On a six-wheeled crawler, this part holds one wheel's bearing out from the body's side plate, so that the gearmotor's shaft needn't carry the wheel. Taking the plate's outer face as datum, a spigot of 18.95 mm on the wheel's axis stands 2 mm proud, with M4 threads behind the plate at ±21 mm across and ±7 mm up. The bearing, 15 x 24 x 5 mm, has its middle 35 mm out. A 14.6 mm hub turns inside, and its two M4 set screws, 6.5 and 12 mm out, must be reached from above with a key. The turning wheel leaves a 40 mm bore round the axis from 10 mm outward, which its web closes at 39.5 mm. The worst load is 176 N across the bearing, and in turns 35 N along the axis. Use is dry and indoors, and 600 are needed a year.

What matters is that the bearing runs true to the spigot, so both diameters should come from one chucking. That makes it a turned part, in 6061-T6 aluminium, anodised with the fits masked.

A 28 mm barrel, 37.5 mm long, carries the bearing in a seat of 24.03 mm, 5 mm deep. Retaining compound in the 0.03 gap holds the thrust; 2 mm of wall stays round it. The 19 mm bore behind it forms the bearing's shoulder, slips over the spigot with 0.05 play and clears the hub by 2.2 a side. The barrel has 6 mm to spare all round inside the wheel, and 2 mm between its end and the web.

Strength isn't the limit: at the inner key hole 176 N x 28.5 mm bends a section of about 1,400 mm³, with the hole taken off, some 3 to 4 MPa.

The flange is 4 mm thick and 53 across, with flats milled to 38 because the screws need its width only sideways. Two 4.5 mm holes in the barrel's top pass the key, and the set screws themselves.

The model, in CadQuery:

```python
"""Bearing housing. Takes the wheel's load into the side plate and the motor's mount behind it, past the gearbox. Its flange lies on the plate at z = 0, with z outward and y up; two holes pass the set screws."""

import cadquery as cq

CLEAR = {2: 2.4, 3: 3.4, 4: 4.5}
LEAD_IN = 0.4
BODY_W = 200
SIDES = (-1, 1)
TRACK = 270
WHEEL_BEARING_D = 24
BEARING_W = 5
BOND_GAP = 0.03
WHEEL_SEAT_D = WHEEL_BEARING_D + BOND_GAP
WHEEL_BEARING_X = (TRACK - BEARING_W) / 2
BARREL_D, BARREL_BORE, BARREL_L = 28, 19, WHEEL_BEARING_X + BEARING_W - BODY_W / 2
AXLE_FLANGE_D = 53
AXLE_FLANGE_FLATS = 38
AXLE_FLANGE_T = 4
KEY_HOLE = 4.5
AXLE_SCREWS = [(s * 21, e * 7) for s in SIDES for e in SIDES]
HUB_X = 97
SET_SCREWS = (9.5, 15)
KEY_HOLES = [HUB_X + z - BODY_W / 2 for z in SET_SCREWS]


flange = (
    cq.Workplane("XY")
    .circle(AXLE_FLANGE_D / 2)
    .extrude(AXLE_FLANGE_T)
    .intersect(cq.Workplane("XY").rect(AXLE_FLANGE_D + 1, AXLE_FLANGE_FLATS).extrude(AXLE_FLANGE_T))
)
barrel = cq.Workplane("XY").circle(BARREL_D / 2).extrude(BARREL_L)

housing = (
    flange.union(barrel)
    .copyWorkplane(cq.Workplane("XY", origin=(0, 0, BARREL_L)))
    .pushPoints([(0, 0)])
    .cboreHole(BARREL_BORE, WHEEL_SEAT_D, BEARING_W)
)
housing = housing.faces(">Z").edges().chamfer(LEAD_IN)
housing = housing.faces("<Z").edges(cq.selectors.RadiusNthSelector(0)).chamfer(LEAD_IN)
housing = (
    housing.copyWorkplane(cq.Workplane("XY", origin=(0, 0, AXLE_FLANGE_T)))
    .pushPoints(AXLE_SCREWS)
    .hole(CLEAR[4])
)
housing = housing.cut(
    cq.Workplane("XZ")
    .pushPoints([(0, z) for z in KEY_HOLES])
    .circle(KEY_HOLE / 2)
    .extrude(-BARREL_D)
)

result = housing
```
